- Ties together the two upright sides of a C-shaped lifting head, so that they don't sway sideways.
- The sides are 9.5 mm steel plates with their inner faces 200 mm apart.
- Heights count from the lower jaw's mid-plane. Where this piece stands, near their rear edge, the sides are solid from 8 to 528 mm.
- With the load swung out to one side, the jaws push sideways in opposite directions, 5 kN each, at heights 0 and 547 mm.
- A folded hose duct, 110 mm wide, is welded to the rear face.
- Painted, outdoors, 150 a year.

The sides are strong fore and aft but slack sideways, where each is only 9.5 mm thick. A web welded between them makes a channel that carries the jaws' side forces as shear.

That asks little thickness: 5 kN over 200 x 4.76 mm is 5 MPa. The 4.76 mm plate is chosen for easy welding to the thicker sides and for a flat seat under the duct.

The web is 495 mm high, from 18 to 513 mm, so it ties the sides over nearly their whole height. It stops 10 to 15 mm short of their sloping corners, which leaves room to carry the welds round its ends. A plain rectangle of S355 needs no holes or bends, and the laser cuts it along with the head's other plates.

CAD program (CadQuery, mm):

```python
"""Head back. Here z counts from the ground, and the lower jaw's mid-plane lies at z = 887. The rear face is the one at x = 4.76."""

import cadquery as cq

T5 = 4.76
HEAD_Y = 100
HEAD_BACK_Z = (905, 1400)

result = (
    cq.Workplane("YZ")
    .center(0, sum(HEAD_BACK_Z) / 2)
    .rect(2 * HEAD_Y, HEAD_BACK_Z[1] - HEAD_BACK_Z[0])
    .extrude(T5)
)
```
